This fixed ring gear lets a contest robot's turret turn 60° each way. Measure from the turning axis and the gear's underside. Two seats carry it from below, with M5 screws rising at (±100, ±78.3) mm. On top lies the inner ring of a turntable bearing: 240 mm bore, 269 mm outside, 10 mm high, with eight M5 threads on a 127 mm radius, four above those screws and four at 0, 90, 180 and 270°. The gear must centre itself in that bore. A steel pinion, 20 teeth of module 1.5 and 20° pressure angle, runs 201 mm from the axis; its teeth span heights from -0.5 to 7 mm. The turret needs 14 N m, 28 N m at peak. With the turret straight ahead, a reflective sensor looks down at (-70, -164) and must find a mark there. One is made a year.

The centre distance fixes the teeth: 2 × 201 / 1.5 − 20 = 248, which makes the ring 375 mm over its tips. The blank is laser-cut from 7075, drilled and reamed, then hobbed.

It is 6 mm thick, inside the pinion's width. At peak the tooth force is 28 / 0.186 = 150 N, and 150 / (6 × 1.5 × 0.48) = 35 MPa at the root. The hard alloy is there for wear against steel.

Eight 5.5 mm holes match the bearing's threads. They have clearance, so they can't centre the ring. Three 4 mm dowels on a 118 mm radius do that: they stand up inside the 240 mm bore with 0.025 mm of play.

Sixteen 26 mm holes lighten the web and leave 8 mm of metal under the teeth. A 6 mm hole at (-70, -164) is the sensor's mark.

The part in CadQuery (millimetres):

```python
"""Slew gear."""

import math
import cadquery as cq


def both(*sizes):
    return [side * size for size in sizes for side in (-1, 1)]


def polar(radius, angle):
    return radius * math.cos(math.radians(angle)), radius * math.sin(math.radians(angle))


M5 = 5.5
PRESS = 0.01
MAIN_X = both(100)
MODULE = 1.5
RING_TEETH = 248
BACKLASH = 0.16
GEAR_THICK = 6
RING_BORE = 240
RING_IN_R = 127
GEAR_DOWEL = 4
GEAR_PLAY = 0.05
GEAR_DOWELS = [polar((RING_BORE - GEAR_DOWEL - GEAR_PLAY) / 2, angle) for angle in (45, 165, 285)]
BEAM_BOLTS = [(x, y) for x in MAIN_X for y in both(math.sqrt(RING_IN_R**2 - MAIN_X[1] ** 2))]
GEAR_BOLTS = [polar(RING_IN_R, angle) for angle in range(0, 360, 90)]
INDEX_AT = (-70, -164)


def gear_outline(teeth):
    """Involute teeth of 20 degrees; the first one points along x."""
    pitch = MODULE * teeth / 2
    base, root, tip = pitch * math.cos(math.radians(20)), pitch - 1.25 * MODULE, pitch + MODULE

    def involute(r):
        return math.degrees(math.sqrt((r / base) ** 2 - 1) - math.acos(base / r))

    def half(r):
        return 90 / teeth - math.degrees(BACKLASH / 2 / pitch) + involute(pitch) - involute(r)

    step, edges = 360 / teeth, []
    radii = root, (root + tip) / 2, tip
    for middle in (k * step for k in range(teeth)):
        rising = [cq.Vector(*polar(r, middle - half(r))) for r in radii]
        falling = [cq.Vector(*polar(r, middle + half(r))) for r in radii]
        following = cq.Vector(*polar(root, middle + step - half(root)))
        edges += [
            cq.Edge.makeThreePointArc(*rising),
            cq.Edge.makeLine(rising[2], falling[2]),
            cq.Edge.makeThreePointArc(*falling[::-1]),
            cq.Edge.makeLine(falling[0], following),
        ]
    return cq.Wire.assembleEdges(edges)


def make_slew_gear():  # 375 over the teeth
    return (
        cq.Workplane("XY")
        .add(gear_outline(RING_TEETH))
        .toPending()
        .pushPoints([(0, 0)])
        .circle((RING_BORE - 16) / 2)
        .pushPoints([polar(163, 22.5 * (k + 0.5)) for k in range(16)])
        .circle(26 / 2)
        .pushPoints(BEAM_BOLTS + GEAR_BOLTS)
        .circle(M5 / 2)
        .pushPoints(GEAR_DOWELS)  # three dowels centre it in the bearing's bore
        .circle((GEAR_DOWEL - PRESS) / 2)
        .pushPoints([INDEX_AT])
        .circle(6 / 2)
        .extrude(GEAR_THICK)
    )


result = make_slew_gear()
```
